Design the last gear of a floor robot's wheel drive, which turns the wheel's axle at 80 rpm with 0.12 N m, and 0.4 N m at worst. Heights are from the end of the axle's bearing bush. The axle is knurled and 4.4 mm across from 0.2 mm upward, and the case's cover lies at 16 mm. An acetal pinion of 12 teeth, module 0.8, 20° and profile shift +0.3 stands 18.4 mm from the axle, between 10.6 and 15.6 mm. Below it, from 7.6 to 10.6 mm, its own larger wheel comes within 7.8 mm of the axle's centre. The case's wall is 15.2 mm from that centre. Each robot has two drives, so 200,000 gears are needed a year.

With 46 teeth on the 18.4 mm centre distance, this gear has 34, with a shift of −0.3 to suit the pinion. PA6 is tough under shock and runs well against acetal. At 0.4 N m the tooth load is 0.4 / 0.0136 = 29 N. On a 4 mm face that is about 25 MPa at the root, acceptable for a peak; normal running gives under 8. Both figures need rounded roots: sharp corners there would raise the stress and start cracks under shock. The roots therefore have a radius of 0.3 mm, for which the 1 mm gaps between the teeth have room. The pinion's tips come within 12.6 mm of the axle's centre and clear these radii by over 0.1 mm.

The teeth lie from 11.6 to 15.6 mm, 1 mm above the pinion's larger wheel and 0.4 under the cover. A 9 mm hub passes that wheel and reaches down to 0.2 mm from the bush, so it also keeps the axle in place endwise. The bore is 4.32 mm over its last 5.5 mm, where it grips the knurl, and opens toward the bush as a lead-in. A ring recess 1.6 mm deep leaves a 2.4 mm web, so the moulding cools evenly and stays round.

CAD program (CadQuery, mm):

```python
"""Output gear. z = 0 lies 2 mm below the end of the axle's bush, so heights here are 2 mm more than in the brief."""

import math
import cadquery as cq

WALL = 2
DRAFT = 0.6
PRESS = 0.08
PLAY = 0.2


def polar(radius, angle):
    return radius * math.cos(math.radians(angle)), radius * math.sin(math.radians(angle))


FINAL_MODULE = 0.8
WHEEL = 34
SHIFT = 0.3
BACKLASH = 0.12
LEVEL = 3.5
ARM_W = 18
FIRST_LEVEL = 2.6
AXLE_GEAR_D = 4.4
ROOT_BLEND = 0.3  # radius at the teeth's roots, against cracks


def spin(profile):
    """Revolves a profile of (radius, z) about an upright axis."""
    return cq.Workplane("XZ").polyline(profile).close().revolve(360, (0, 0), (0, 1))


def gear_outline(module, teeth, shift, z):
    """Involute teeth of 20 degrees, the first on +x."""
    pressure, pitch = math.radians(20), module * teeth / 2
    base, tip, root = pitch * math.cos(pressure), pitch + module * (0.95 + shift), pitch - module * (1.25 - shift)
    involute = lambda a: math.tan(a) - a
    width = (math.pi / 2 + 2 * shift * math.tan(pressure) - BACKLASH / 2 / module) / teeth + involute(pressure)
    half = lambda r: math.degrees(width - involute(math.acos(min(base / r, 1))))
    at = lambda r, way, tooth: polar(r, 360 * tooth / teeth + way * half(r))
    low = max(base, root)
    middle = (2 * low + tip) / 3 + 0.1
    outline = cq.Workplane("XY", origin=(0, 0, z)).moveTo(*at(root, 1, -1))
    for k in range(teeth):
        outline = outline.lineTo(*at(root, -1, k))
        if low > root:
            outline = outline.lineTo(*at(low, -1, k))
        outline = (
            outline.threePointArc(at(middle, -1, k), at(tip, -1, k))
            .lineTo(*at(tip, 1, k))
            .threePointArc(at(middle, 1, k), at(low, 1, k))
        )
        if low > root:
            outline = outline.lineTo(*at(root, 1, k))
    return outline.close()


foot, top = FIRST_LEVEL + 3 * LEVEL + 0.5, ARM_W - 0.4
root = FINAL_MODULE * (WHEEL / 2 - 1.25 - SHIFT)  # from the axis to the corners between the teeth
end = WALL + PLAY
slope = math.tan(math.radians(DRAFT))

gear = (
    gear_outline(FINAL_MODULE, WHEEL, -SHIFT, foot)
    .extrude(top - foot)
    .edges("|Z")
    .filter(lambda e: math.hypot(e.Center().x, e.Center().y) < root + 0.1)
    .fillet(ROOT_BLEND)
)

# Drafted hub
gear = gear.union(spin([(0, end), (4.5 - (foot - end) * slope, end), (4.5, foot), (0, foot)]))

# Recess in the upper face
gear = gear.cut(spin([(4.6, top), (10.4, top), (10.2, top - 1.6), (4.8, top - 1.6)]))

# Axle seat: a straight land at the top, and a drafted lead-in below it
seat = (AXLE_GEAR_D - PRESS) / 2
land = top - 5.5
gear = gear.cut(
    spin(
        [
            (0, end),
            (seat + 0.02 + (land - end) * slope, end),
            (seat + 0.02, land),
            (seat, land),
            (seat, top),
            (0, top),
        ]
    )
)

result = gear
```
